The front rail of a chest freezer's rim joins the warm outer shell to a tub 50 K colder. Positions in mm: u back from the cabinet's front face, d down from the rim's top, x right from the middle.

- Shell: 0.5 thick, outer face at u 0, top edge at d 2.5.
- Tub wall: u 80 to 80.5 left of its lap at x 0 to 14, u 80.55 to 81.05 right of it; top edge at d 80.5.
- Side rails meet it at corners 1,330 apart; the corners must be tight to foam.
- The lid's seal lands at u 14.5 to 27, d 0.
- The shut lid's underside hangs behind u 40 at d 0, and behind u 60 from d 22 to 44.
- A lock cam 2 thick, centred at u 9, swings up through the rim between x -108 and -56.
- A silicone relief flap with a 4 mm peg, at x -96, lets air from the lock's room into the tub. It is 24 wide and reaches from 6 above the peg's middle to 20 below.
- Accessory baskets hang on it.
- Yearly need: 100,000.

The rim must insulate, so it is ABS, 2.5 mm thick. One extruded section can serve all four sides; the ends are sawn at 45° and hot-plate welded.

The section goes down in two steps, at d 38 and d 78. This makes room for the lid and stretches the heat path from shell to tub to about 146 mm. The top land is 29 mm wide, enough for the seal. The lower step forms a 40 mm basket ledge.

Underneath, a 6.5 mm rib stands 0.6 mm behind the shell and a 10 mm rib touches the tub's outside left of the lap and stands 0.55 mm off it to the right, so both sheets are located before foaming. A 4 mm lip inside the tub sheds drips.

The cam's slot is milled 58 × 4 mm, with 1 mm each side of the cam. It lies outside the seal, so it also admits air to the lock's room. A 4 mm hole for the flap's peg and an 8 mm air port are drilled in the upper inside wall.

CAD program (CadQuery, mm):

```python
"""Frame front, drawn about the point on the room's floor under the cabinet's middle: x right, y back, z up; u 0 is y = -Y and d 0 is z = RIM."""

import cadquery as cq

X, Y = 665, 305  # half the length, half the depth
RIM = 800
FRAME = 2.5
RIM_W, STEP_Z, LEDGE_Z, LEDGE_W = 29, 762, 722, 90
FRAME_FACE = [(0, RIM), (RIM_W, RIM), (34, STEP_Z), (42, STEP_Z), (50, LEDGE_Z), (LEDGE_W, LEDGE_Z)]
FRAME_BACK = [(48, LEDGE_Z - FRAME), (40, STEP_Z - FRAME), (31.8, STEP_Z - FRAME), (26.8, RIM - FRAME)]
RIB_IN, RIB_H = 1.1, 6.5
WALL = 80
LOCK_X = -102
BEZEL_SHIFT = 6
CAM_IN = 8
CAM_T = 2
CAM_Y = -Y + CAM_IN + CAM_T / 2
VALVE_X, VALVE_PEG_Z, VALVE_PORT_Z = LOCK_X + BEZEL_SHIFT, 793, 780
OVER = 10  # excess length, cut off by the mitres


def on_frame(x, z):
    """The plane of the frame's upper inside wall, on the front rail."""
    (u0, z0), (u1, z1) = FRAME_FACE[1:3]
    return cq.Plane(
        origin=(x, -Y + u0 + (u1 - u0) * (z0 - z) / (z0 - z1), z),
        xDir=(-1, 0, 0),
        normal=(0, z0 - z1, u1 - u0),
    )


def frame_profile(length):
    """A length of the frame's profile along x, its outside at y = -Y, with square ends."""
    under, top = LEDGE_Z - FRAME, RIM - FRAME
    body = (
        cq.Workplane("YZ", origin=(0, -Y, 0))
        .polyline([*FRAME_FACE, (LEDGE_W, under), *FRAME_BACK, (0, top)])
        .close()
        .extrude(length / 2, both=True)
    )
    for u, z, h in (RIB_IN, top, RIB_H), (WALL - FRAME, under, 10), (LEDGE_W - FRAME, under, 4):  # ribs at shell and tub, drip lip
        rib = cq.Workplane("XY").box(length, FRAME, h, centered=(True, False, False))
        body = body.union(rib.translate((0, -Y + u, z - h)))
    return (
        body.edges("|X")
        .filter(lambda e: (round(e.Center().y + Y), round(e.Center().z)) in FRAME_FACE)
        .fillet(1.5)
    )


FRAME_SLOT, FRAME_SLOT_L, SLOT_W = (LOCK_X + 20, CAM_Y), 58, 4
VALVE_HOLES = [(VALVE_PEG_Z, 4), (VALVE_PORT_Z, 8)]

# mitred at 45 degrees at both ends
mitre = (
    cq.Workplane("XY", origin=(0, -Y, 0))
    .polyline([
        (-X - OVER, -OVER),
        (X + OVER, -OVER),
        (X - LEDGE_W - OVER, LEDGE_W + OVER),
        (-X + LEDGE_W + OVER, LEDGE_W + OVER),
    ])
    .close()
    .extrude(RIM + OVER)
)
rail = frame_profile(2 * (X + OVER)).intersect(mitre)

slot = (
    cq.Workplane("XY", origin=(*FRAME_SLOT, RIM))
    .slot2D(FRAME_SLOT_L, SLOT_W)
    .extrude(-FRAME)
)
rail = rail.cut(slot)

for z, d in VALVE_HOLES:
    rail = rail.cut(cq.Workplane(on_frame(VALVE_X, z)).circle(d / 2).extrude(3, both=True))

result = rail
```
